On the tail journal of a milling spindle, one kind of ring is used in three places: between the shaft's shoulder and the first bearing, between the two bearings, and between the second bearing and the lock nut.

- Journal: 60.003 mm. The shoulder rises only to 63 mm and has a 0.2 mm bevel.
- Bearing inner rings: 60 mm bore with 1.1 mm bevels, faces up to 71.4 mm diameter. The ball cages begin at 75 mm.
- Between the bearings, a fixed spacer 10.00 mm long holds the outer rings apart. The ring here must be 0.02 mm longer, to make up for the journal's grip on the inner rings.
- The nut clamps the whole row. It turns at 12,000 rpm, in grease.
- Quantity: 1,200 a year.

A bearing set straight on the shoulder would touch it only from 62.2 to 62.6 mm diameter, because of the two bevels. The ring has a smaller bevel of 0.3 mm, so it meets the shoulder from about 60.7 mm. With 70 mm outside, it then offers the bearing a broad face.

That 70 mm stays inside the inner ring's 71.4 mm face and clear of the cage. The bore is 60.05 mm, so the ring slides onto the journal.

All three are 10.02 mm long. Only the middle place needs that length, but one size can be ground as one batch and fitted anywhere. They are turned from 42CrMo4 bar, hardened, and ground on parallel faces, since any tilt would bend the bearing rings.

The part in FreeCAD (millimetres):

```python
"""Rear inner spacer."""

import FreeCAD as App
import Part
from FreeCAD import Vector

RUN = 0.05
REAR_BORE = 60
REAR_SPACER_L = 10
REAR_ABUTMENT = 70
SWELL = 0.02  # the inner spacers are so much longer than the outer, so that the journals' grip adds no preload


def sleeve(od, bore, length, edge=0.3):
    body = Part.makeCylinder(od / 2, length)
    ring = body.cut(Part.makeCylinder(bore / 2, length + 2, Vector(0, 0, -1)))
    rims = [e for e in ring.Edges if isinstance(e.Curve, Part.Circle)]
    return ring.makeChamfer(edge, rims)


result = sleeve(REAR_ABUTMENT, REAR_BORE + RUN, REAR_SPACER_L + SWELL)
Part.show(result)
```
